Two of these hold down a plastic fuel tank on a mower that works on steep slopes and may roll over. The tank is 250 mm deep and 248 mm high, and weighs 25 kg when full. Foam pads, 6 mm thick and meant to be squeezed to 4 mm, lie between tank and strap on the top, front and back. M6 fixings are in the tank's seat, level with its underside, 147 mm in front of and behind its middle. Allow for three times the tank's weight pulling straight away from the seat. Petrol, rain and vibration are to be expected; 600 are needed a year.

A strip bent over the tank follows its shape and spreads the load. I bend it from 30 × 2 mm S235 flat bar and drill the two feet. Bar stock comes at the right width, so nothing has to be cut out of sheet.

Inside, the strap is 258 mm wide and 252 mm high. That leaves 4 mm for the foam at the top and on both sides, so the pads take up the moulded tank's tolerance.

Three times 25 kg is 736 N, or 184 N for each of the four legs. The foot is the weak place: from the screw to the middle of the leg's thickness the lever is 17 mm, which gives 3.1 N m at the screw. The hole leaves 23.4 mm of the width there, and so a section modulus of 15.6 mm³. That makes 200 MPa, still under the yield of 235 MPa.

The feet turn outward by 30 mm, with 6.6 mm holes, so both screws can be reached from above with the tank in place.

CAD program (OpenSCAD, mm):

```openscad
// Tank strap.

$fn = 96;
eps = 0.01;

SIDES = [-1, 1];
CLEAR = 6.6;  // M6
PAD_GAP = 4;
TANK = [590, 250, 248];
STRAP_W = 30;
STRAP_T = 2;
STRAP_FOOT = 30;

// Distance between a strap's two screws.
function strap_span(depth) = depth + 2 * STRAP_FOOT - 16;

// Space under the strap, with the ground running on past its feet.
module underside(depth, height) {
    half = depth / 2 + PAD_GAP;
    ground = half + 2 * STRAP_FOOT;
    translate([-half, -STRAP_FOOT])
        square([2 * half, STRAP_FOOT + height + PAD_GAP]);
    translate([-ground, -STRAP_FOOT])
        square([2 * ground, STRAP_FOOT]);
}

// Section of a bent sheet that lies on the underside; radius is the inside radius of its bends.
module folded(depth, height, thickness, radius) {
    module grown(r) {
        offset(r = r)
            offset(r = -2 * radius - thickness)
                offset(delta = radius + thickness)
                    underside(depth, height);
    }

    length = depth + 2 * (PAD_GAP + STRAP_FOOT);
    intersection() {
        difference() {
            grown(radius + thickness);
            grown(radius);
        }
        translate([-length / 2, -1])
            square([length, height + PAD_GAP + thickness + 2]);
    }
}

// Over something of that depth and height.
module strap(depth, height) {
    difference() {
        rotate([90, 0, 90])
            linear_extrude(STRAP_W, center = true)
                folded(depth, height, STRAP_T, STRAP_T);
        for (way = SIDES)
            translate([0, way * strap_span(depth) / 2, -eps])
                cylinder(d = CLEAR, h = STRAP_T + 2 * eps);
    }
}

strap(TANK[1], TANK[2]);
```
